Please design the trimming weight for a telescope mount. Four 16 kg weights do most of the balancing; this one adds about 11 kg nearest the mount. It slides on a bright bar of 50 mm diameter and must be set by hand anywhere in its space, then stay put at every angle of the bar, including upright.

Along the bar it has 122 mm between the mount's cone and the next weight. Keep it within 200 mm across, as its neighbours are. Nothing should stick out to catch a sleeve or a cable as the arm swings. It will stand in damp night air for years and gets moved whenever the camera is changed. We need 30 a year.

Eleven kilograms in a short length wants a dense metal, and a coating would rub off on the bar, so this is bare stainless steel turned from bar.

At 170 mm across and 70 mm long, with a 50.4 mm bore, it weighs about 11 kg and leaves 52 mm of its space for trim. The 0.4 mm play lets it slide without rocking much. Both rims have 4 mm chamfers for the hands.

One M10 clamp screw runs in from the rim. Its hole is 18 mm wide for the first 38 mm, so the head stays buried, and the remaining 19 mm or so is thread. Tightened to 10 N m the screw presses with about 5 kN. With friction of 0.15 at its tip and at the opposite wall, that holds 1.5 kN, against 110 N of weight.

The part in FreeCAD (millimetres):

```python
"""Small weight."""

import math
import FreeCAD as App
import Part
from FreeCAD import Vector

WEIGHT_SHAFT, WEIGHT_T, WEIGHT_D = (50, 530), 70, (170, 200)


def tan(a):
    return math.tan(math.radians(a))


def turned(profile):
    """Revolves a profile of (radius, z) about z."""
    points = [Vector(-r, 0, z) for r, z in profile]
    face = Part.Face(Part.makePolygon(points + points[:1]))
    return face.revolve(Vector(0, 0, 0), Vector(0, 0, 1), 360)


def weight_profile(d):
    bore = WEIGHT_SHAFT[0] / 2 + 0.2
    return [(bore + 1, 0), (d / 2 - 4, 0), (d / 2, 4), (d / 2, WEIGHT_T - 4), (d / 2 - 4, WEIGHT_T), (bore + 1, WEIGHT_T), (bore, WEIGHT_T - 1), (bore, 1)]


def weight(d):
    body = turned(weight_profile(d))
    core = d / 2 - WEIGHT_SHAFT[0] / 2 - 22
    # The stepped hole runs along -x and starts 1 mm outside the rim
    hole = turned([(0, -1), (9, -1), (9, core), (5, core + 4 / tan(59)), (5, d / 2 - 20), (0, d / 2 - 20)])
    hole.Placement = App.Placement(Vector(d / 2, 0, WEIGHT_T / 2), App.Rotation(Vector(0, 1, 0), -90))
    return body.cut(hole)


result = weight(WEIGHT_D[0])
Part.show(result)
```
